- Keeps a gear and a belt pulley apart on a turning 25 mm shaft and passes end thrust between them. Both are keyed, so no torque goes through this part.
- Positions along the shaft, from the machine's middle: gear boss ends at 103 mm (38 mm diameter), pulley begins at 129 mm.
- The pulley's keyway is 8 mm wide and reaches 15.8 mm from the axis, and the gear boss has the same; the pulley's lightening holes begin 18.5 mm from the axis.
- A fixed frame plate stands from 118 to 126 mm, with a 36 mm hole round the shaft.
- Thrust: 150 N from a spring washer at the shaft's end. Speed: 23 rpm.
- Splashes are possible.
- 600 a year.

This is a plain ring, 26 mm long to fill the gap exactly, turned and parted off from aluminium bar. The 25.5 mm bore slides over the shaft without needing a fit, since the end faces do the work.

The outside is the one real choice. It has to bear on the pulley inside the holes at 18.5 mm, and it turns in a 36 mm hole. At 32 mm diameter it does both, with 2 mm of air all round in the frame plate. The keyway takes all but a sliver of the ring's width at one place; the rest of the ring bears.

The smaller face, at the chamfered end, keeps about 220 mm² beside the gear's keyway, so 150 N is only 0.7 MPa and steel would add nothing but weight. One end has a 0.3 mm chamfer as a lead-in.

The model, in OpenSCAD:

```openscad
// Drive sleeve. z = 0 is its end on the gear boss, 103 mm from the machine's middle; z points to the pulley.

$fn = 96;

PULLEY_Y = 129;
GEAR_Y = 55;
GEAR_LENGTH = 48;
SHAFT_D = 25;

SLEEVE_Y = GEAR_Y + GEAR_LENGTH;

// A spacer with a lead-in at z = 0.
module ring(bore, d, length, edge = 0.3) {
    r = bore / 2;
    R = d / 2;
    rotate_extrude()
        polygon([[r + edge, 0], [R - edge, 0], [R, edge], [R, length], [r, length], [r, edge]]);
}

ring(SHAFT_D + 0.5, 32, PULLEY_Y - SLEEVE_Y);
```
